- Curved end of an oval nursery chest, from its base to the rim round a changing pad. The same piece should serve left and right.
- Datum: x from the chest's centre, y from mid-depth, z from the shell's lower edge.
- Outside plan: 940 x 524, corners R200. The shell starts at x = 376, where 15 mm curved panels meet it flush.
- Their rims arrive at z = 840, rising outward at 7.9°.
- Their tenons: 5 thick, centred on y = ±220, reaching 6 mm in, over z = 10 to 76 and 738 to 830. Their ends are coved at R6.5, which leaves 53 and 79 mm at the tips.
- Inner wall to be glued in: 420 wide, 15 thick, R8 corners, z = 18 to 728, inner face at x = 376.
- Load: 250 N outward on the neighbouring rim, 125 N at each end tenon.
- Rim edges rounded, at least R1.5.
- 6,000 a year.

A single curve with two 200 mm corners suits moulded plywood: veneers pressed over one form, then routed from the hollow side. I match the neighbours' 15 mm. The inside radius is then 185 mm, over 12 thicknesses, so the veneers bend easily.

Front and back are alike, so turning the shell round makes the other end. The rim carries on at the neighbours' slope, with its edges rounded to 2 mm.

The inner wall drops into rebates with 0.2 mm play overall. They cut up to 6 mm into the curve and leave almost 9 mm. The mortises are 5.2 mm wide and 6.5 mm deep, so the tenons never bottom. The thinnest wood outside them is 3.9 mm; 125 N at the mortise's mouth, the worst place, spread over only the 79 mm of the tenon's tip, bends it with about 125 x 6.5 / (79 x 3.9² / 6) = 4 N/mm².

The curve meets the seam at a sharp angle, so a flat about 1 mm wide at y = ±231 blunts that edge.

The part in FreeCAD (millimetres):

```python
"""End shell."""

import math
import FreeCAD as App
import Part
from FreeCAD import Vector

WIDTH, DEPTH, CORNER = 940, 524, 200
SKIN = 15  # moulded panels
BOARD = 18  # base, deck, crossbars and battens
SEAM = 376  # centre to the shells' edges and to the faces of the inner walls
GAP = 3
EDGE_R = 2
SHELL_LAND = 231
FOOT_H, BOTTOM_RAIL_H, DEEP_FRONT_H, FRONT_H = 155, 86, 250, 190
RIM_Z, RIM_RISE = 969, 26  # the rim at its middle, and how much higher it is at the seams
RIM_R = (SEAM**2 + RIM_RISE**2) / (2 * RIM_RISE)
RIM_SLOPE = math.asin(SEAM / RIM_R)  # the shells carry the rim on at this slope
FRONT_HEIGHTS = (DEEP_FRONT_H, FRONT_H, FRONT_H)
FRONT_Z = [FOOT_H + BOTTOM_RAIL_H + GAP + sum(h + GAP for h in FRONT_HEIGHTS[:i]) for i in range(3)]
TOP_RAIL_Z = FRONT_Z[2] + FRONT_H + GAP
PLAY = 0.5
WALL_T, WALL_HALF, WALL_R, WALL_Z = 15, 210, 8, FOOT_H + BOARD
WALL_H = TOP_RAIL_Z - WALL_Z
FIT = 0.2  # play of the walls in their rebates and of the tenons in their mortises
TENON_Y, TENON_T, TENON_L, TENON_INSET = 220, 5, 6, 10
TENON_SPANS = [(low + TENON_INSET, high - TENON_INSET) for low, high in ((FOOT_H, FOOT_H + BOTTOM_RAIL_H), (TOP_RAIL_Z, RIM_Z + RIM_RISE))]
SIDES = (-1, 1)
X, Z = Vector(1, 0, 0), Vector(0, 0, 1)


def plan(inset):
    """The body's outline, drawn in by inset."""
    x, y = WIDTH / 2 - CORNER, DEPTH / 2 - CORNER
    arcs = [
        Part.Arc(Part.Circle(Vector(cx, cy, 0), Z, CORNER - inset), i * math.pi / 2, (i + 1) * math.pi / 2)
        for i, (cx, cy) in enumerate([(x, y), (-x, y), (-x, -y), (x, -y)])
    ]
    edges = []
    for i, arc in enumerate(arcs):
        edges += [Part.LineSegment(arcs[i - 1].EndPoint, arc.StartPoint).toShape(), arc.toShape()]
    return Part.Face(Part.Wire(edges))


def is_along(edge, axis):
    """Whether the edge starts out parallel to the axis."""
    return abs(edge.tangentAt(edge.FirstParameter).dot(axis)) > 0.999


seam_h = RIM_Z + RIM_RISE - FOOT_H
end_h = seam_h + (WIDTH - SEAM) * math.tan(RIM_SLOPE)

# the curved wall, from the seam outwards and up to the sweep of the rim
corners = [(SEAM, 0), (WIDTH, 0), (WIDTH, end_h), (SEAM, seam_h), (SEAM, 0)]
side = Part.Face(Part.makePolygon([Vector(x, -DEPTH, z) for x, z in corners])).extrude(Vector(0, 2 * DEPTH, 0))
shell = plan(0).extrude(Z * end_h).cut(plan(SKIN).extrude(Z * end_h)).common(side)

# the upper and lower edges, without those of the ends
rims = [e for e in shell.Edges if e.CenterOfMass.x > SEAM + 0.01 and not is_along(e, Z)]
shell = shell.makeFillet(EDGE_R, rims)
shell = shell.common(Part.makeBox(2 * WIDTH, 2 * SHELL_LAND, 2 * RIM_Z, Vector(-WIDTH, -SHELL_LAND, -RIM_Z)))

# rebates for the inner wall
rebate = Part.makeBox(
    WALL_T, 2 * WALL_HALF + FIT, WALL_H + FIT, Vector(SEAM, -WALL_HALF - FIT / 2, BOARD - FIT / 2)
)
rebate = rebate.makeFillet(WALL_R, [e for e in rebate.Edges if is_along(e, X)])
shell = shell.cut(rebate)

# mortises
r = (TENON_T + FIT) / 2
for low, high in TENON_SPANS:
    bottom, top = low - FOOT_H, high - FOOT_H
    for s in SIDES:
        y = s * TENON_Y
        a, b = Vector(SEAM, y - r, bottom + r), Vector(SEAM, y + r, bottom + r)
        c, d = Vector(SEAM, y + r, top - r), Vector(SEAM, y - r, top - r)
        outline = [
            Part.Arc(a, Vector(SEAM, y, bottom), b),
            Part.LineSegment(b, c),
            Part.Arc(c, Vector(SEAM, y, top), d),
            Part.LineSegment(d, a),
        ]
        mortise = Part.Face(Part.Wire([g.toShape() for g in outline])).extrude(X * (TENON_L + PLAY))
        shell = shell.cut(mortise)

result = shell
Part.show(result)
```
